This part joins a drone motor to its arm and houses the speed controller to IPX6. The datum is where the arm axis (x, arm toward −x) crosses the vertical rotor axis. It grips a 40 ±0.1 mm tube ending at x = −50 against 25 N m of roll. The motor foot, 52.94 mm across, sits at z = 12.5 on four M4 screws at radius 22.4, 45° off x, and brings 147 N lift and 5.35 N m. Round the foot spins the rotor, 87 mm across, with its lower edge at z = 12.5. A 75 mm board has its top at z = 1.8, with M3 screws at (−29, ±17), (29, ±17) and (10.5, ±31.5); its transistors shed 36 W from tops at z = 2.5, through a 1 mm soft pad, 22 mm along x and 44 mm along y, centred on the rotor axis. An 85 mm cover closes the underside at z = −11, on four M3 screws at radius 39.5, ±45° and ±131° from +x. Three conductors pass up at x = 31.5 and three leave toward the tube at z = −2, through grommets for 22.5 x 8.5 mm slots in 2.5 mm walls. We need 30,000 a year.

Clamp, sealed room and motor seat in one piece leave no joints between them to leak or slip. At 30,000 a year that means die casting in A380, with three side cores for the socket and the hollows beside the neck.

The clamp sleeve has a 2.1 mm wall, slit 1 mm wide on both sides so that it can close. Four M4 screws at about 1.25 kN each hold 2 · 5,000 N · 0.2 · 0.02 m = 40 N m.

The motor's threads are blind, with 1.15 mm of metal left below them, so water cannot follow the screws into the room. Over the transistors the deck is 3.25 mm thick and carries eight fins in the air path.

The pad's bed lies at z = 3.25, which presses the 1 mm pad to 0.75 mm. The board posts are cast with 0.4 mm of stock and the bed with 0.8 mm, and both are milled together, because casting tolerance alone could upset that squeeze. Two 2 mm holes drain the dish under the motor.

The part in build123d (millimetres):

```python
"""Base."""

import functools
import math
from build123d import *

def around(radius, angles):
    return [(radius * math.cos(math.radians(a)), radius * math.sin(math.radians(a))) for a in angles]


DRAFT_OUT, DRAFT_IN, DRAFT_SHORT = 1.5, 3, 5
STOCK = 0.4  # left on cast faces that are machined
CAST_BLEND = 0.8  # in the corners of cored rooms
CLEAR = {2.5: 2.9, 3: 3.4, 4: 4.5, 5: 5.5}  # clearance holes
TUBE_D = 40
SOCKET_D = TUBE_D + 0.15  # takes a 40 mm tube of +-0.1; the clamp closes the play
TUBE_STOP_X = -50
BASE_R, BASE_HALF, BASE_EDGE = 44, 11, 0.6
NECK_HALF, NECK_BLEND, NECK_END_X = 22.4, 45, -91
SLEEVE_R, SLEEVE_MOUTH_X, SLEEVE_END_X, SLEEVE_BLEND = 22.2, -95, -48.5, 3.5
WINDOW_X, WINDOW_W, WINDOW_L, WINDOW_Z = (-81.5, -62.5), 10, 23.5, 13
RIVET_X, RIVET_D = -72, 3.2
CLAMP_X, CLAMP_Y, LUG_R, LUG_TOP = (-84, -75), 26, 4.2, 5.5
CLAMP_SCREWS = [(x, side * CLAMP_Y) for side in (-1, 1) for x in CLAMP_X]
LUG_CORE_D, LUG_RELIEF_D, LUG_RELIEF_H = 3.2, 4.9, 4
SLIT_W, SLIT_R, SLIT_Y, SLIT_X = 1, 20, 36, -64.8  # the slit runs out on an arc about SLIT_X, SLIT_Y
RELIEF_X, RELIEF_D = -52, 2
SCOOP_HALF, SCOOP_R = 7.8, 8  # the hollow between the neck's upper and lower web
SCOOP = [(-60, 22.8), (-38.5, 22.8), (-26, 37.3)]
ROOM_R, ROOM_FLAT_X, ROOM_BOSS_R = 39.5, -35, 4.4  # the controller's room
DECK_UNDER, DECK_TOP, DISH_R = 4, 6.5, 40.3
THROAT_W, THROAT_H, THROAT_X = 34, 17, -37.1  # cable way in the neck
DRAIN_D, DRAIN_L, DRAIN_AT, DRAIN_ANGLE = 2, 6, (-34.3, 27.7, 6.9), 41  # rain leaves the dish under the motor by the two scoops
PAD_W, PAD_L, PAD_TOP, PILOT_H = 8.4, 11.2, 12.5, 1  # four pads carry the motor
PAD_THREAD, PAD_CORE_D, PAD_CORE_H = 8.1, 2.9, 7.5  # their holes are blind, so that the room stays shut
FIN_X, FIN_Y, FIN_T, FIN_H = (-9, -4.5, 0, 4.5), (12, 36), 1.8, 3  # cooling fins in the dish, over the transistors
SINK_RIM, SINK_RIM_H, SINK_UNDER = 1.3, 0.4, 3.25  # a milled bed under the deck takes the transistors' heat
POST_R, POST_UNDER, POST_TOP = 3.3, 1.8, 10.5  # the board's posts are faced together with the bed, and set the thermal pad's squeeze
REAR_POSTS = [(-29, -17), (-29, 17)]
STACK_POSTS = [(10.5, -31.5), (29, -17), (29, 17), (10.5, 31.5)]
POST_THREAD, COVER_THREAD = 6, 7
POCKET_AT_R, POCKET_D, POCKET_H, BOSS_CORE_D, BOSS_CORE_H = 38, 3.6, 8, 2.5, 4.5
LEAD_PITCH = 7
PORT_W = 8.5
PORT_L = PORT_W + 2 * LEAD_PITCH
SUPPLY_PORT_Z, PHASE_PORT_X = -2, 31.5
COVER_R = 42.5
COVER_FLAT_X = -38.5
COVER_SCREW_R = 39.5
COVER_ANGLES = (45, 131, -131, -45)  # the rear pair stands wider, so that the cover fits one way only
COVER_SCREWS = around(COVER_SCREW_R, COVER_ANGLES)
HEAT_PAD, SOFT_CORNER, SOFT_PLAY = (22, 44, 1), 3, 0.2  # squeezed to 0.75 on the transistors
PILOT_R = 26.5
SEAT_SCREW_R = 22.4
SEAT_SCREWS = around(SEAT_SCREW_R, range(45, 360, 90))
UP = (Align.CENTER, Align.CENTER, Align.MIN)
DOWN = (Align.CENTER, Align.CENTER, Align.MAX)


def level(z):
    return Plane.XY.offset(z)


def corners(sketch, *places):
    """The sketch's vertices that lie nearest to these places."""
    return [sketch.vertices().sort_by_distance((x, y, 0))[0] for x, y in places]


def d_outline(radius, flat_x, notch_r=0, blend=2):
    """A disc with a flat toward the tube, and notches round the four cover screws."""
    with BuildSketch() as outline:
        Circle(radius)
        with Locations((flat_x, 0)):
            Rectangle(radius, 2 * radius, align=(Align.MAX, Align.CENTER), mode=Mode.SUBTRACT)
        if notch_r:
            with Locations(*COVER_SCREWS):
                Circle(notch_r, mode=Mode.SUBTRACT)
        fillet([v for v in outline.vertices() if abs(v.Y) > 1], blend)
    return outline.sketch


def drafted(outline, start, end, angle, blend=0):
    """The outline, from height start to height end, narrowing by the draft angle on its way; blend rounds the far end."""
    way = (0, 0, math.copysign(1, end - start))
    with BuildPart() as part:
        for face in outline.faces():
            with BuildPart() as prism:
                extrude(face.moved(Pos(Z=start)), abs(end - start), way)
                draft([side for side in prism.faces() if side.bounding_box().size.Z > 0.01], Plane((0, 0, start), z_dir=way), angle)
                if blend:
                    fillet(prism.edges().group_by(Axis.Z)[-1 if end > start else 0], blend)
    return part.part


def base_outline(lugs):
    with BuildSketch() as outline:
        Circle(BASE_R)
        Rectangle(-NECK_END_X, 2 * NECK_HALF, align=(Align.MAX, Align.CENTER))
        meet = -math.sqrt(BASE_R**2 - NECK_HALF**2)
        fillet(corners(outline, (meet, NECK_HALF), (meet, -NECK_HALF)), NECK_BLEND)
        if lugs:
            with Locations(*[(x, 0) for x in CLAMP_X]):
                SlotCenterToCenter(2 * CLAMP_Y, 2 * LUG_R, rotation=90)
            with Locations((sum(CLAMP_X) / 2, 0)):
                Rectangle(CLAMP_X[1] - CLAMP_X[0], 2 * CLAMP_Y + 1)
            fillet(corners(outline, *[(CLAMP_X[1] + LUG_R, side * NECK_HALF) for side in (-1, 1)]), 3)
            fillet(corners(outline, *[(CLAMP_X[0] - LUG_R, side * NECK_HALF) for side in (-1, 1)]), 2)
    return outline.sketch


def port(plane, depth):
    """The opening for a grommet; it narrows away from the plane."""
    with BuildSketch() as outline:
        SlotOverall(PORT_L, PORT_W)
    return drafted(outline.sketch, 0, depth, DRAFT_SHORT).moved(plane.location)


SUPPLY_PORT = Plane((THROAT_X, 0, SUPPLY_PORT_Z), x_dir=(0, 1, 0), z_dir=(1, 0, 0))
PHASE_PORT = Plane((PHASE_PORT_X, 0, DECK_TOP), x_dir=(0, 1, 0), z_dir=(0, 0, -1))
DRAINS = [Plane((DRAIN_AT[0], side * DRAIN_AT[1], DRAIN_AT[2]), z_dir=Vector(1, 0, 0).rotate(Axis.Z, -side * DRAIN_ANGLE)) for side in (-1, 1)]


@functools.cache
def base_core():
    """What the side core leaves open: the tube's socket, the throat and the supply port."""
    mouth, stop = SLEEVE_MOUTH_X - STOCK, TUBE_STOP_X - STOCK
    wide = TUBE_D / 2 - 0.3
    with BuildPart() as core:
        with Locations(Plane.YZ.offset(mouth)):
            Cone(wide, wide - (stop - mouth) * math.tan(math.radians(DRAFT_OUT)), stop - mouth, align=UP)
        with BuildSketch() as throat:
            RectangleRounded(THROAT_W, THROAT_H, 4)
        with Locations(Plane.YZ):
            add(drafted(throat.sketch, stop, THROAT_X, DRAFT_IN))
        add(port(SUPPLY_PORT, ROOM_FLAT_X - THROAT_X + 1))
    return core.part


def scoop(side):
    """What a side core leaves open between the neck's upper and lower web."""
    far = BASE_R + 30
    with BuildPart() as core:
        with BuildSketch() as outline:
            with BuildLine():
                Polyline(*[(x, side * y) for x, y in SCOOP], (SCOOP[-1][0] + 3, side * far), (SCOOP[0][0] - 4, side * far), close=True)
            make_face()
            fillet(corners(outline, (SCOOP[1][0], side * SCOOP[1][1])), SCOOP_R)
        extrude(amount=2 * SCOOP_HALF, both=True)
        with BuildSketch(Plane.YZ):
            near, rise = SCOOP[0][1] - 1, (far - SCOOP[0][1]) * math.tan(math.radians(DRAFT_OUT))
            Polygon((side * near, -SCOOP_HALF), (side * far, -SCOOP_HALF - rise), (side * far, SCOOP_HALF + rise), (side * near, SCOOP_HALF), align=None)
        extrude(amount=2 * BASE_R, both=True, mode=Mode.INTERSECT)
    return core.part


def sleeve_blends():
    """They round the sleeve's end wall into the neck, above and below."""
    wall = SLEEVE_END_X + (SLEEVE_R - BASE_HALF) * math.tan(math.radians(DRAFT_IN))
    with BuildPart() as blends:
        with BuildSketch(Plane.XZ):
            with Locations((TUBE_STOP_X, 0)):
                Rectangle(wall + SLEEVE_BLEND - TUBE_STOP_X - 0.5, 2 * (BASE_HALF + SLEEVE_BLEND), align=(Align.MIN, Align.CENTER))
            with Locations(*[(wall + SLEEVE_BLEND - 0.5, side * (BASE_HALF + SLEEVE_BLEND - 0.02)) for side in (-1, 1)]):
                Circle(SLEEVE_BLEND, mode=Mode.SUBTRACT)
        extrude(amount=SLEEVE_R, both=True)
        Cylinder(SLEEVE_R - 0.1, -2 * SLEEVE_MOUTH_X, rotation=(0, 90, 0), mode=Mode.INTERSECT)
    return blends.part


def pad_outline(size, play=0):
    """A soft pad, or with play its bed."""
    with BuildSketch() as outline:
        RectangleRounded(size[0] + 2 * play, size[1] + 2 * play, SOFT_CORNER + play)
    return outline.sketch


@functools.cache
def base_casting():
    with BuildPart() as base:
        add(drafted(base_outline(False), 0, BASE_HALF, DRAFT_OUT))
        chamfer(base.edges().group_by(Axis.Z)[-1], BASE_EDGE)
        add(drafted(base_outline(True), 0, LUG_TOP, DRAFT_OUT))
        add(drafted(base_outline(True), 0, -BASE_HALF, DRAFT_OUT))
        with BuildSketch(Plane.XY):  # clamp sleeve
            lean = SLEEVE_R * math.tan(math.radians(DRAFT_IN))
            Polygon((SLEEVE_MOUTH_X - STOCK, 0), (SLEEVE_END_X + lean, 0), (SLEEVE_END_X, SLEEVE_R), (SLEEVE_MOUTH_X - STOCK, SLEEVE_R), align=None)
        revolve(axis=Axis.X)
        add(sleeve_blends())
        land = -BASE_HALF - STOCK
        add(drafted(d_outline(COVER_R + STOCK, COVER_FLAT_X - STOCK), -BASE_HALF, land, DRAFT_SHORT))
        add(drafted(d_outline(ROOM_R, ROOM_FLAT_X, ROOM_BOSS_R), land, DECK_UNDER, 2.5, CAST_BLEND), mode=Mode.SUBTRACT)  # the controller's room
        add(drafted(d_outline(DISH_R, ROOM_FLAT_X), BASE_HALF, DECK_TOP, DRAFT_SHORT, CAST_BLEND), mode=Mode.SUBTRACT)  # cooling air comes in by this dish
        with BuildSketch() as pads:
            with PolarLocations(SEAT_SCREW_R + (PAD_L - PAD_W) / 2, 4, 45):
                SlotOverall(PAD_L, PAD_W)
        add(drafted(pads.sketch, DECK_TOP, PAD_TOP + PILOT_H, DRAFT_IN))
        with Locations(*[(x, y, PAD_TOP + PILOT_H) for x, y in SEAT_SCREWS]):
            Cone(PAD_CORE_D / 2 - PAD_CORE_H * math.tan(math.radians(DRAFT_IN)), PAD_CORE_D / 2, PAD_CORE_H, align=DOWN, mode=Mode.SUBTRACT)
        with BuildSketch() as fins:
            with Locations(*[(x, side * sum(FIN_Y) / 2) for x in FIN_X for side in (-1, 1)]):
                SlotOverall(FIN_Y[1] - FIN_Y[0], FIN_T, rotation=90)
        add(drafted(fins.sketch, DECK_TOP, DECK_TOP + FIN_H, DRAFT_SHORT))
        with BuildSketch() as posts:
            with Locations(*REAR_POSTS, *STACK_POSTS):
                Circle(POST_R)
        add(drafted(posts.sketch, DECK_TOP, POST_TOP, DRAFT_SHORT))
        add(drafted(posts.sketch, DECK_UNDER, POST_UNDER - STOCK, DRAFT_SHORT))
        add(drafted(pad_outline(HEAT_PAD, SINK_RIM), DECK_UNDER, SINK_UNDER - SINK_RIM_H - STOCK, DRAFT_SHORT))  # land for the thermal pad
        with Locations(*[(x, y, DECK_UNDER) for x, y in SEAT_SCREWS]):  # floors of the motor's blind holes
            Cone(POST_R - 0.6, POST_R, DECK_UNDER - SINK_UNDER, align=DOWN)
        add(port(PHASE_PORT, DECK_TOP - DECK_UNDER), mode=Mode.SUBTRACT)
        with BuildSketch() as windows:
            with Locations(*[(x, 0) for x in WINDOW_X]):
                SlotOverall(WINDOW_L, WINDOW_W, rotation=90)
        for side in (-1, 1):
            add(drafted(windows.sketch, side * (SLEEVE_R + 1), side * WINDOW_Z, DRAFT_SHORT), mode=Mode.SUBTRACT)
        with Locations(*CLAMP_SCREWS):  # cored leads for the clamp's holes
            Cone(LUG_CORE_D / 2, LUG_CORE_D / 2 + 0.35, LUG_TOP, align=UP, mode=Mode.SUBTRACT)
            with Locations((0, 0, -BASE_HALF)):
                Cone(LUG_RELIEF_D / 2, LUG_RELIEF_D / 2 - 0.3, LUG_RELIEF_H, align=UP, mode=Mode.SUBTRACT)
            Cone(LUG_CORE_D / 2 - 0.35, LUG_CORE_D / 2, BASE_HALF - LUG_RELIEF_H, align=UP, rotation=(180, 0, 0), mode=Mode.SUBTRACT)
        with Locations(*[(x, y, land) for x, y in COVER_SCREWS]):  # the cover's bosses are cored from both ends
            Cone(BOSS_CORE_D / 2, BOSS_CORE_D / 2 - 0.25, BOSS_CORE_H, align=UP, mode=Mode.SUBTRACT)
        with Locations(*around(POCKET_AT_R, COVER_ANGLES)):
            with Locations((0, 0, DECK_TOP - POCKET_H)):
                Cone(POCKET_D / 2 - POCKET_H * math.tan(math.radians(DRAFT_IN)), POCKET_D / 2, POCKET_H + CAST_BLEND, align=UP, mode=Mode.SUBTRACT)
        add([base_core(), scoop(-1), scoop(1)], mode=Mode.SUBTRACT)
    return base.part


with BuildPart() as base:
    add(base_casting())
    with Locations((0, 0, -BASE_HALF)):  # land for the cover
        Cylinder(BASE_R, 1, align=DOWN, mode=Mode.SUBTRACT)
    with Locations((0, 0, PAD_TOP)):  # seat and pilot for the motor
        Cylinder(PILOT_R, 2 * PILOT_H, align=UP, mode=Mode.SUBTRACT)
    with BuildSketch(level(SINK_UNDER - SINK_RIM_H)):  # rim and bed for the thermal pad
        add(pad_outline(HEAT_PAD, SINK_RIM))
    extrude(amount=-STOCK, mode=Mode.SUBTRACT)
    with BuildSketch(level(SINK_UNDER)):
        add(pad_outline(HEAT_PAD, SOFT_PLAY))
    extrude(amount=-SINK_RIM_H, mode=Mode.SUBTRACT)
    with BuildSketch(Plane.XY):  # socket for a 40 mm tube, with its face and lead-in
        bore = SOCKET_D / 2
        Polygon((TUBE_STOP_X, 0), (TUBE_STOP_X, bore), (SLEEVE_MOUTH_X + 0.5, bore), (SLEEVE_MOUTH_X, bore + 0.5), (SLEEVE_MOUTH_X, SLEEVE_R + 1),
                (SLEEVE_MOUTH_X - 1, SLEEVE_R + 1), (SLEEVE_MOUTH_X - 1, 0), align=None)
    revolve(axis=Axis.X, mode=Mode.SUBTRACT)
    for side in (-1, 1):
        with BuildSketch():
            with Locations((SLIT_X - 2 * SLIT_R, side * SLIT_Y)):
                SlotCenterToCenter(4 * SLIT_R, 2 * SLIT_R)
        extrude(amount=SLIT_W / 2, both=True, mode=Mode.SUBTRACT)
    with Locations((RELIEF_X, 0, 0)):
        Cylinder(RELIEF_D / 2, 2 * BASE_R, rotation=(90, 0, 0), mode=Mode.SUBTRACT)
    with Locations((RIVET_X, 0, 0)):
        Cylinder(RIVET_D / 2, 2 * SLEEVE_R, align=UP, mode=Mode.SUBTRACT)
    with Locations(*CLAMP_SCREWS):
        Cylinder(CLEAR[4] / 2, BASE_HALF, align=UP, mode=Mode.SUBTRACT)
        Cylinder(4 / 2, BASE_HALF, align=DOWN, mode=Mode.SUBTRACT)
    with Locations(*[(x, y, -BASE_HALF) for x, y in COVER_SCREWS]):
        Cylinder(3 / 2, COVER_THREAD, align=UP, mode=Mode.SUBTRACT)
    with Locations(*[(x, y, POST_UNDER) for x, y in REAR_POSTS + STACK_POSTS]):  # seats and threads for the power board
        Cylinder(POST_R, STOCK, align=DOWN, mode=Mode.SUBTRACT)
        Cylinder(3 / 2, POST_THREAD, align=UP, mode=Mode.SUBTRACT)
    with Locations(*[(x, y, PAD_TOP) for x, y in SEAT_SCREWS]):
        Cylinder(4 / 2, PAD_THREAD, align=DOWN, mode=Mode.SUBTRACT)
    with Locations(*DRAINS):
        Cylinder(DRAIN_D / 2, 2 * DRAIN_L, mode=Mode.SUBTRACT)

result = base.part
```
